A robot's tool flange turns in two ball bearings, 15x28x7, that share a 28 mm bore with 31 mm between them. This part stands between their outer rings. A second sleeve, 19 mm outside, turns with the shaft between the inner rings, and the two sleeves' lengths together decide how tightly the bearings run. A ring nut clamps the outer rings and this part with up to 10 kN. The tool pulls on the flange from all sides, so the bearings must have no slack. It sits in grease. 1,000 a year are needed.

What matters is not this sleeve's length alone but its difference from the inner one. A few hundredths too much on either side would leave the bearings loose or overload the balls. Nor may the two be equal, as that would leave the bearings the play that they are made with. So this one is faced to 31 mm and the inner one shorter, by the end play measured with the bearings fitted, which is a few hundredths. The two then stay together as a pair, with their bearings.

The rest is simple. Turned from C45 bar, it is 27.9 mm outside, to slip into the 28 mm bore by hand, and 23 mm inside, which keeps it 2 mm away from the turning sleeve. The wall is 2.45 mm. After the chamfers each end still has about 116 mm² of face, so 10 kN gives 86 MPa, and the sleeve neither yields nor needs hardening.

The part in CadQuery (millimetres):

```python
"""Nose spacer."""

import cadquery as cq

CHAMFER = 0.5
MITRE_BACK = 15
NOSE_SEAT = 60

start, end = MITRE_BACK + 7, NOSE_SEAT - 7
outside, bore = 27.9, 23

result = (
    cq.Workplane("XY", origin=(0, 0, start))
    .circle(outside / 2)
    .circle(bore / 2)
    .extrude(end - start)
    .faces("|Z")
    .edges()
    .chamfer(CHAMFER)
)
```
